In our pipetting workstation a bridge runs sideways on a front and a rear rail. This part joins its front end to the front rail's two carriages.

Take the rail's centre line and the bridge's centre line as datums. The carriages are 58.8 mm long and 32 mm wide, centred 37 mm to each side. Each has four M3 threads in its top, in a 25 mm square. The bridge is a 40 mm wide bar that lies on the part. Its nose is 4 mm in front of the rail's line, and its underside has M4 threads 11 mm to each side, 23 and 37 mm behind that line. The rear end will be matched to your thickness.

For transport, an M6 screw rises from the frame into the part, on the bridge's centre line and 13 mm in front of the rail's.

The front panel is 30.5 mm ahead of the rail's line, and the rail under the bridge starts 59 mm behind it. Pressing tips on lifts this end with 63 N. 200 a year.

Carriages and bridge both offer flat faces, so a flat plate can join them. I laser-cut it from 6 mm 6061 aluminium.

The outline is a cross. One bar, 134 x 38 mm, covers both carriages, with eight 3.4 mm holes. The other, 40 mm wide like the bridge, runs back 46 mm from the rail's line to take four M4 screws from below. The inner carriage screws are 24.5 mm from the middle, so their heads stay beside the bridge and can be reached.

The bridge's screws sit on average 30 mm behind the rail, and 63 N there bends the 40 x 6 mm tongue by F L³/3EI = 63 x 30³ / (3 x 69,000 x 720) = 0.01 mm. That is small enough to keep the bridge level.

In front the tongue reaches 23 mm past the rail's line. This leaves 6.75 mm of metal ahead of the 6.5 mm hole for the transport screw, where the wide bar alone would leave 2.75 mm. The front panel is still 7.5 mm away.

The model, in build123d:

```python
"""Front shoe. The bridge's centre line is x = 0 and the front rail's is y = -314, with +y to the rear; the underside lies at z = 698."""

import itertools
from typing import NamedTuple
from build123d import *

SKIN_Y = 346
SHEET = 1.5
FLOOR_Z = 40
ROOF_Z = 774.5
ROOF_T = 3
FRAME_X, SIDE_T = 423, 5
BEAM_W, BEAM_H, BASE_Y, BEAM_TOP, RAIL_SEAT = 40, 30, 268, 683, 1  # the rails' seats are milled into the bars
FRONT_BEAM, REAR_BEAM = (SHEET - SKIN_Y, SHEET - SKIN_Y + BEAM_W, BEAM_TOP - BEAM_H, BEAM_TOP), (262, 282, BEAM_TOP - 60, BEAM_TOP)
RAIL_Z = BEAM_TOP - RAIL_SEAT
SHIM = 0.8
CLEAT = 40
CLEAT_T = 4
CLEAT_Z = 430
INNER_Y = SKIN_Y - SHEET
BASE_TOP = FLOOR_Z + SHEET + BEAM_H
WALL_Y, DECK_T = 264, 6
WALL_BACK, DECK_Z = WALL_Y + SHEET, BASE_TOP + DECK_T
FAN_X = -200
UNIT_Z = 135
FILTER_T = 4
SUPPLY_X, SUPPLY_Z = 240, 340  # on the rear wall: its terminals face the back cover, above the mains panel
BOARD_T, STANDOFF, BOARD_EDGE = 1.6, 8, 5
MAIN_BOARD = (140, 72)
MAIN_BOARD_Y = 307
DOOR_Y = (-364, -348)
GLASS_Y = (-363, -358)
HANDLE_Y = -384
HANDLE_Z = 132
POST_X = 248
POST_Y, WASHER_T = HANDLE_Y + 3, 1
PIVOT_Y, PIVOT_Z, ARM_X, ARM_T, STRAP_W = -330, 632, 382.5, 10, 18  # gooseneck hinges behind the fascia
NEST_FLOOR = 4
COLUMN, ROW, LEFT_COLUMN, FRONT_ROW = 140, 111, -212, -161  # both tools serve the 12 working nests; the fifth column is the gripper's store
HEAD_X, HEAD_Y = 12, FRONT_ROW
X_RANGE, Y_RANGE = (-310, 286), (-29, 271)  # the cones reach x = -334 to 262, the gripper -222 to 374
X_RAIL_Y, X_RAIL_L, Y_RAIL_L, X_BLOCK, Y_BLOCKS = (-314, 272), 740, 440, 37, (-25, 35)
SHOE_Z, SHOE_T, SHOE_X = 698, 6, 67
BRIDGE_Z = SHOE_Z + SHOE_T
BRIDGE_TOP = BRIDGE_Z - RAIL_SEAT + BEAM_H
BRIDGE_MID = BRIDGE_Z + BEAM_H / 2
X_MID = HEAD_X + sum(X_RANGE) / 2
BELT_BACK = 6.75
BELT_OUT = 17.5
BRACKET_T = 4
X_MOTOR, X_IDLER, Y_MOTOR, Y_IDLER = -390, 390, 205, -260
YOKE_V, YOKE_TOP = (-45, -15), 741
X_BELT_Z, Y_BELT_Z = BRIDGE_TOP + BELT_BACK, YOKE_TOP + BELT_BACK
X_BELT_Y, Y_BELT_U = REAR_BEAM[1] + BRACKET_T - BELT_OUT, BELT_OUT - BRACKET_T - BEAM_W / 2
LOCK_Y = -327
CHAIN_H = 15
CHAIN_R = 28
CHAIN_FLOOR = 2.5
CHAIN_HOLES = 8
TRAY_HOLES = 14
CHAIN_RISE = 2 * CHAIN_R + CHAIN_H
X_CHAIN_Y, X_CHAIN_Z, Y_CHAIN_U, Y_CHAIN_Y, Y_CHAIN_Z, MAST_V = 312, 626, 38, -70, 692.5, -30
HEAD_U = 106
PLATE_V, PLATE_T, TOP_Z, TOP_T = 60, 8, 678, 10
PIPETTE_U, PIPETTE_Z, PIPETTE_RANGE = -36, 254, (-105, 95)
GRIPPER_U, GRIPPER_Z, GRIPPER_RANGE = 76, 262, (-94, 66)
Z_RAIL_U = 36
Z_RAIL_Z = 465
Z_RAIL_L = 245
SLIDE_V = (39, 47)
SLIDE_TOP = 97
SCREW_U = 82
SCREW_V = 36
LOOP_U = 59
SADDLE_EAR = 10
HEAD_BOARD, HEAD_BOARD_Z, HOLDER_V = (140, 84), 622, -8
Z_HOME = Z_RAIL_Z + 100
PIPETTE_BLOCK, GRIPPER_BLOCK = Z_HOME - PIPETTE_RANGE[1], Z_HOME - GRIPPER_RANGE[1]
MOTOR_HOLES = (-15.5, 15.5)
BLOCK_H = 52
SEAL_T = 4
BAR_Z = 82
BAR_H = 26
SHELF_T = 6
STROKE = 25
DRIVE_U = 16
GUIDE_V = (-30, 30)
NUT_HOLES = 19
SHELF_Z = BAR_Z + BAR_H + STROKE
FINGER_T = 3
BODY_T = 6
JAW_Z = -10
JAW_BLOCK = 39.5
JAW_RAIL = 34
RACK_U = 17
RACK_H = 8
LUG_V = 46
X, Y, Z = Vector(1, 0, 0), Vector(0, 1, 0), Vector(0, 0, 1)
CUT = Mode.SUBTRACT


def grid(*axes):
    """Every combination of the given x, y and z values."""
    return list(itertools.product(*[a if hasattr(a, "__iter__") else [a] for a in axes]))


def row(count, pitch, middle=0):
    return [middle + pitch * (k - (count - 1) / 2) for k in range(count)]


def facing(points, way, x_dir=None):
    """Places at these points, with their z along way."""
    return [Plane(p, x_dir=x_dir or (Y if way.X else X), z_dir=way).location for p in points]


class Rail(NamedTuple):
    """A miniature ball rail and its carriage."""
    w: float
    h: float
    pitch: float
    sink: float
    top: float
    gap: float
    block_w: float
    block_l: float
    along: float
    across: float
    deep: float

    def holes(self, length, middle=0):
        return row(int((length - 10) // self.pitch) + 1, self.pitch, middle)


RAIL15 = Rail(15, 10, 40, 4.5, 16, 4, 32, 58.8, 25, 25, 4)
RAIL12 = Rail(12, 8, 25, 4.5, 13, 3, 27, 45.4, 20, 20, 3.5)
RAIL9 = Rail(9, 6.5, 20, 3.5, 10, 2, 20, 28.9, 10, 15, 3)
HERE, TURNED = Location(), Rot(0, 0, 180)
BRIDGE, HEAD = Pos(HEAD_X, 0, 0), Pos(HEAD_X, HEAD_Y, 0)
PIPETTE, GRIPPER = HEAD * Pos(PIPETTE_U, 0, PIPETTE_Z), HEAD * Pos(GRIPPER_U, 0, GRIPPER_Z)
JAWS = [GRIPPER, GRIPPER * TURNED]
PIVOT = Pos(0, PIVOT_Y, PIVOT_Z)
CLEATS = [Pos(s * FRAME_X, y, z) * Rot(tilt, 0, 90 - 90 * s) for y, z, tilt in ((0, ROOF_Z, 0), (INNER_Y, CLEAT_Z, -90)) for s in (1, -1)]
NESTS = [Pos(LEFT_COLUMN + i * COLUMN, FRONT_ROW + k * ROW, DECK_Z) for k in range(3) for i in range(5)]
(FRONT_Y, FRONT_Z), (REAR_Y, REAR_Z) = [(sum(beam[:2]) / 2, sum(beam[2:]) / 2) for beam in (FRONT_BEAM, REAR_BEAM)]
SADDLES = {"holder": grid((-LOOP_U, LOOP_U), HOLDER_V, 543), "pipette": [(-LOOP_U, SLIDE_V[0], 410)], "gripper": [(LOOP_U, SLIDE_V[0], 450), (28, SLIDE_V[0], 362)]}
SKIN_SCREW_X = FRAME_X - CLEAT + 6
MAIN_POSTS = grid(row(2, MAIN_BOARD[0] - 2 * BOARD_EDGE), row(2, MAIN_BOARD[1] - 2 * BOARD_EDGE, MAIN_BOARD_Y), BASE_TOP)
HEAD_POSTS = grid(row(2, HEAD_BOARD[0] - 2 * BOARD_EDGE), HOLDER_V + SHEET, row(2, HEAD_BOARD[1] - 2 * BOARD_EDGE, HEAD_BOARD_Z))
Z_STOPS = [(side * (SCREW_U - 6), PLATE_V, z) for side, (low, high) in ((-1, PIPETTE_RANGE), (1, GRIPPER_RANGE))
           for z in row(2, high - low + PLATE_T + 7, Z_HOME + SLIDE_TOP + (PLATE_T - high + low) / 2)]  # screw heads meet the nut arms


class Screws(NamedTuple):
    """A set of screws: points lie on the face under the grip, way runs from head to tip, grip is what they clamp."""
    standard: str
    m: int
    length: float
    grip: float
    way: Vector
    points: list
    frames: list = [HERE]
    mirrored: bool = False
    washer: float = 0  # captive; covers a wide hole, or keeps the tip off the floor of a bought unit's short thread

    def heads(self):
        return [Vector(p) - self.way * self.grip for p in self.points]

    def places(self):
        places = facing(self.heads(), -self.way)
        if self.mirrored:
            places += facing([(-p.X, p.Y, p.Z) for p in self.heads()], self.way)
        return [frame * place for frame in self.frames for place in places]

    def moved(self, frame):
        return self._replace(points=[(frame * Pos(p)).position for p in self.points])


CAP, BUTTON, SUNK = "ISO4762", "ISO7380", "ISO10642"
CLEARANCE = {3: 3.4, 4: 4.5, 5: 5.5, 6: 6.6}
SCREWS = {  # on the door, the gantry and the head, screws and nuts are fitted with thread locker
    "Base screw": Screws(BUTTON, 5, 20, SIDE_T, -X, grid(FRAME_X, row(2, 20, -BASE_Y) + row(2, 20, BASE_Y), BASE_TOP - BEAM_H / 2), mirrored=True),
    "Beam screw": Screws(BUTTON, 5, 20, SIDE_T, -X, grid(FRAME_X, row(2, 16, FRONT_Y), FRONT_Z) + grid(FRAME_X, REAR_Y, row(2, 40, REAR_Z)), mirrored=True),
    "Cleat screw": Screws(BUTTON, 4, 10, CLEAT_T, X, grid(0, (-250, 250), -25), CLEATS),
    "Cover screw": Screws(BUTTON, 4, 12, SIDE_T, X, grid(FRAME_X + SIDE_T, (-317, 285), (230, 540)) + grid(FRAME_X + SIDE_T, (-200, 150), 700), mirrored=True, washer=0.8),
    "Roof screw": Screws(BUTTON, 4, 8, ROOF_T, -Z, grid((-SKIN_SCREW_X, SKIN_SCREW_X), row(5, 140), ROOF_Z)),
    "Back screw": Screws(BUTTON, 4, 6, SHEET, -Y, grid((-SKIN_SCREW_X, SKIN_SCREW_X), INNER_Y, row(5, 140, CLEAT_Z))),
    "Sill screw": Screws(BUTTON, 4, 10, SHEET, Z, grid((-140, 140), (-BASE_Y, BASE_Y), FLOOR_Z + SHEET)),
    "Deck screw": Screws(SUNK, 5, 16, DECK_T, -Z, grid(row(3, 300), (13 - BASE_Y, BASE_Y - 13), BASE_TOP)),
    "Nest screw": Screws(SUNK, 4, 10, NEST_FLOOR, -Z, grid((-45, 45), 0, 0), NESTS),
    "Wall foot screw": Screws(BUTTON, 4, 10, SHEET, -Z, grid((-330, -120, 120, 330), WALL_Y + 12, BASE_TOP)),
    "Wall head screw": Screws(BUTTON, 4, 10, SHEET + SHIM, Z, grid(row(3, 330), WALL_Y + 12, REAR_BEAM[2])),
    "Supply screw": Screws(BUTTON, 3, 4, SHEET, Y, grid(row(2, 77, SUPPLY_X), WALL_BACK, row(2, 117, SUPPLY_Z)), washer=0.5),
    "Fan screw": Screws(BUTTON, 4, 40, SHEET + FILTER_T, -Y, grid(row(2, 50, FAN_X), INNER_Y, row(2, 50, UNIT_Z))),
    "Main board screw": Screws(BUTTON, 3, 6, BOARD_T, -Z, [Vector(p) + Z * STANDOFF for p in MAIN_POSTS]),
    "Pivot screw": Screws(BUTTON, 6, 20, SIDE_T, -X, [(FRAME_X, 0, -22), (FRAME_X, 19, -9), (FRAME_X, 17, 11)], [PIVOT], True),
    "Door screw": Screws(CAP, 4, 25, STRAP_W, -Y, grid(row(2, 2 * ARM_X + ARM_T), DOOR_Y[1], (490, 560))),
    "Handle screw": Screws(BUTTON, 4, 30, GLASS_Y[1] + WASHER_T - POST_Y, -Y, grid((-POST_X, POST_X), POST_Y, HANDLE_Z)),
    "X rail screw": Screws(CAP, 3, 12, 5.5, -Z, grid(RAIL15.holes(X_RAIL_L, X_MID), X_RAIL_Y, RAIL_Z)),
    "X block screw": Screws(CAP, 3, 10, SHOE_T, -Z, grid(row(2, 25, -X_BLOCK) + row(2, 25, X_BLOCK), row(2, 25, X_RAIL_Y[0]) + row(2, 25, X_RAIL_Y[1]), SHOE_Z), [BRIDGE], washer=0.5),
    "Shoe screw": Screws(CAP, 4, 16, SHOE_T, Z, grid((-11, 11), (-291, -277, 228, 246), BRIDGE_Z), [BRIDGE]),
    "X bracket screw": Screws(CAP, 4, 12, BRACKET_T, -Y, grid(row(2, 24, X_MOTOR) + row(2, 24, X_IDLER), REAR_BEAM[1], 656)),
    "X tray screw": Screws(BUTTON, 4, 10, SHEET, -Y, grid(row(3, 150, -165), REAR_BEAM[1], 656)),
    "X chain screw": Screws(BUTTON, 3, 6, CHAIN_FLOOR + SHEET, -Z, grid(X_MID - 10, row(2, TRAY_HOLES, X_CHAIN_Y), X_CHAIN_Z - SHEET)),
    "X chain end screw": Screws(CAP, 3, 10, SHOE_T, -Z, grid(-10, row(2, CHAIN_HOLES, X_CHAIN_Y), SHOE_Z), [BRIDGE], washer=1),
    "X lock screw": Screws(CAP, 6, 55, 24, Z, [(HEAD_X, LOCK_Y, FRONT_BEAM[2])]),  # transit locks, backed off for use
    "X motor screw": Screws(CAP, 3, 8, BRACKET_T, Y, grid(row(2, 31, X_MOTOR), REAR_BEAM[1] + BRACKET_T, row(2, 31, X_BELT_Z))),
    "X clamp screw": Screws(CAP, 3, 10, 5, -Z, grid((-7, 7), row(2, 13, X_BELT_Y), BRIDGE_TOP), [BRIDGE]),
    "Y rail screw": Screws(CAP, 3, 12, 5.5, Z, grid(0, RAIL15.holes(Y_RAIL_L, HEAD_Y + sum(Y_RANGE + Y_BLOCKS) / 2), BRIDGE_Z), [BRIDGE]),
    "Y bracket screw": Screws(BUTTON, 4, 12, BRACKET_T, X, grid(-BEAM_W / 2, row(2, 26, Y_IDLER) + [115, 165], BRIDGE_MID), [BRIDGE]),
    "Y tray screw": Screws(BUTTON, 4, 10, SHEET, -X, grid(BEAM_W / 2, (-190, -60), BRIDGE_MID), [BRIDGE]),
    "Y chain screw": Screws(BUTTON, 3, 6, CHAIN_FLOOR + SHEET, -Z, grid(row(2, TRAY_HOLES, Y_CHAIN_U), Y_CHAIN_Y - 10, Y_CHAIN_Z - SHEET), [BRIDGE]),
    "Y chain end screw": Screws(BUTTON, 3, 5, 2, -Z, grid(row(2, CHAIN_HOLES, Y_CHAIN_U), MAST_V - 10, Y_CHAIN_Z + CHAIN_RISE + 1), [HEAD]),
    "Y lock screw": Screws(CAP, 6, 25, 11, X, [(-36, sum(YOKE_V) / 2, BRIDGE_MID)], [HEAD]),
    "Y motor screw": Screws(SUNK, 3, 8, BRACKET_T, -X, grid(-BEAM_W / 2 - BRACKET_T, row(2, 31, Y_MOTOR), row(2, 31, Y_BELT_Z)), [BRIDGE]),
    "Y clamp screw": Screws(CAP, 3, 10, 5, -Z, grid(row(2, 13, Y_BELT_U), row(2, 14, sum(YOKE_V) / 2), YOKE_TOP), [HEAD]),
    "Y block screw": Screws(CAP, 3, 14, TOP_T, Z, grid(row(2, 25), row(2, 25, Y_BLOCKS[0]) + row(2, 25, Y_BLOCKS[1]), TOP_Z + TOP_T), [HEAD], washer=0.5),
    "Yoke screw": Screws(CAP, 4, 20, TOP_T, Z, grid(-30, row(2, 16, sum(YOKE_V) / 2), TOP_Z + TOP_T), [HEAD]),
    "Mast screw": Screws(BUTTON, 4, 10, 2, -Z, grid(68, (-48, -36), TOP_Z + TOP_T), [HEAD]),
    "Head plate screw": Screws(CAP, 4, 20, TOP_T, -Z, grid((-95, -58, 58, 95), PLATE_V + PLATE_T / 2, TOP_Z), [HEAD]),
    "Head cover screw": Screws(BUTTON, 3, 8, SHEET, -X, grid(HEAD_U - SHEET, PLATE_V + PLATE_T / 2, (300, 630)) + [(HEAD_U - SHEET, -38, TOP_Z + 4)], [HEAD], True),
    "Holder screw": Screws(BUTTON, 4, 10, SHEET, Z, grid((-58, 58), 5, TOP_Z), [HEAD]),
    "Head board screw": Screws(BUTTON, 3, 6, BOARD_T, Y, [Vector(p) - Y * STANDOFF for p in HEAD_POSTS], [HEAD]),
    "Z rail screw": Screws(CAP, 3, 10, 3.5, Y, grid((-Z_RAIL_U, Z_RAIL_U), PLATE_V, RAIL12.holes(Z_RAIL_L, Z_RAIL_Z)), [HEAD]),
    "Z stop screw": Screws(CAP, 4, 8, 0, Y, Z_STOPS, [HEAD]),
    "Holder saddle screw": Screws(BUTTON, 3, 6, 2 + SHEET, Y, [(u, v + SHEET, z + SADDLE_EAR) for u, v, z in SADDLES["holder"]], [HEAD]),
    "Slide saddle screw": Screws(BUTTON, 3, 8, 2, Y, [(u, v, z + SADDLE_EAR) for u, v, z in SADDLES["pipette"] + SADDLES["gripper"]], [HEAD]),
    "Z motor screw": Screws(CAP, 3, 14, TOP_T, Z, grid(row(2, 31, -SCREW_U) + row(2, 31, SCREW_U), row(2, 31, SCREW_V), TOP_Z + TOP_T), [HEAD]),
    "Pipette block screw": Screws(CAP, 3, 12, PLATE_T, Y, grid(row(2, 20, -Z_RAIL_U), SLIDE_V[1], row(2, 20, PIPETTE_BLOCK)), [HEAD], washer=1),
    "Gripper block screw": Screws(CAP, 3, 12, PLATE_T, Y, grid(row(2, 20, Z_RAIL_U), SLIDE_V[1], row(2, 20, GRIPPER_BLOCK)), [HEAD], washer=1),
    "Pipette arm screw": Screws(BUTTON, 4, 16, PLATE_T, -Z, grid((-30, -56), sum(SLIDE_V) / 2, PIPETTE_BLOCK + SLIDE_TOP), [HEAD]),
    "Gripper arm screw": Screws(BUTTON, 4, 16, PLATE_T, -Z, grid((30, 56), sum(SLIDE_V) / 2, GRIPPER_BLOCK + SLIDE_TOP), [HEAD]),
    "Pipette nut screw": Screws(CAP, 3, 10, 3.5, Z, grid(row(2, 16, -SCREW_U), SCREW_V, PIPETTE_BLOCK + SLIDE_TOP), [HEAD]),
    "Gripper nut screw": Screws(CAP, 3, 10, 3.5, Z, grid(row(2, 16, SCREW_U), SCREW_V, GRIPPER_BLOCK + SLIDE_TOP), [HEAD]),
    "Pipette screw": Screws(BUTTON, 4, 16, PLATE_T, -Y, grid((-7, 7), SLIDE_V[0], (10, 30)), [PIPETTE]),
    "Seal screw": Screws(CAP, 3, 10, SEAL_T, -Z, grid(-7.5, row(3, 27), BLOCK_H), [PIPETTE]),
    "Post screw": Screws(CAP, 4, 12, SHELF_T, -Z, grid(DRIVE_U, GUIDE_V, SHELF_Z), [PIPETTE]),
    "Piston motor screw": Screws(SUNK, 3, 10, SHELF_T, Z, grid(row(2, 31, DRIVE_U), MOTOR_HOLES, SHELF_Z + SHELF_T), [PIPETTE]),
    "Piston nut screw": Screws(CAP, 3, 10, 3.5, Z, grid(DRIVE_U, row(2, NUT_HOLES), BAR_Z), [PIPETTE]),
    "Gripper screw": Screws(CAP, 4, 16, BODY_T, Z, grid((-48, -32), sum(SLIDE_V) / 2, BODY_T), [GRIPPER]),
    "Jaw motor screw": Screws(SUNK, 3, 10, BODY_T, Z, grid(MOTOR_HOLES, MOTOR_HOLES, BODY_T), [GRIPPER]),
    "Jaw rail screw": Screws(CAP, 3, 8, 3, Z, grid(0, row(2, RAIL9.pitch, JAW_RAIL), 0), JAWS),
    "Spring guide screw": Screws(BUTTON, 3, 25, 0, -Y, [(RACK_U, LUG_V + 5, JAW_Z + RACK_H / 2)], JAWS),
    "Finger screw": Screws(BUTTON, 3, 6, FINGER_T, Z, grid(row(2, RAIL9.across), row(2, RAIL9.along, JAW_BLOCK), JAW_Z), JAWS, washer=0.5),
    "Rack screw": Screws(BUTTON, 3, 8, FINGER_T, Z, grid(RACK_U, (13, 21), JAW_Z), JAWS),
}


def rect(a0, a1, b0, b1, r=0, grow=0):
    r = r and r + grow
    return [(a0 - grow, b0 - grow, r), (a1 + grow, b0 - grow, r), (a1 + grow, b1 + grow, r), (a0 - grow, b1 + grow, r)]


def section(axis, at):
    return Plane.YZ.offset(at) if axis.X else Plane.XZ.offset(-at) if axis.Y else Plane.XY.offset(at)


def prism(axis, start, end, corners, mode=Mode.ADD):
    """Extrudes an outline along an axis; a corner's third number is its radius."""
    with BuildSketch(section(axis, start)) as outline:
        Polygon(*[c[:2] for c in corners], align=None)
        for a, b, *r in corners:
            if any(r):
                fillet(outline.vertices().sort_by_distance((a, b))[0], r[0])
    extrude(outline.sketch, end - start, dir=axis, mode=mode)


def rounds(points, way, d, length, mode=Mode.ADD):
    with Locations(facing(points, way)):
        Cylinder(d / 2, length, align=(Align.CENTER, Align.CENTER, Align.MIN), mode=mode)


def holes(points, way, d, depth):
    rounds(points, way, d, depth, CUT)


def sinks(points, way, d):
    with Locations(facing(points, way)):
        Cone(d / 2, 0, d / 2, align=(Align.CENTER, Align.CENTER, Align.MIN), mode=CUT)


def clear(*names, frame=HERE):
    for s in (SCREWS[name].moved(frame) for name in names):
        holes(s.heads(), s.way, CLEARANCE[s.m], s.grip)
        if s.standard == SUNK:
            sinks(s.heads(), s.way, 2.3 * s.m)


with BuildPart() as shoe:
    prism(Z, SHOE_Z, BRIDGE_Z, rect(-SHOE_X, SHOE_X, *row(2, 38, X_RAIL_Y[0]), 3))
    prism(Z, SHOE_Z, BRIDGE_Z, rect(*row(2, BEAM_W), LOCK_Y - 10, -268, 3))
    holes([(0, LOCK_Y, SHOE_Z)], Z, 6.5, SHOE_T)  # transit lock
    clear("X block screw", "Shoe screw")

result = shoe.part
```
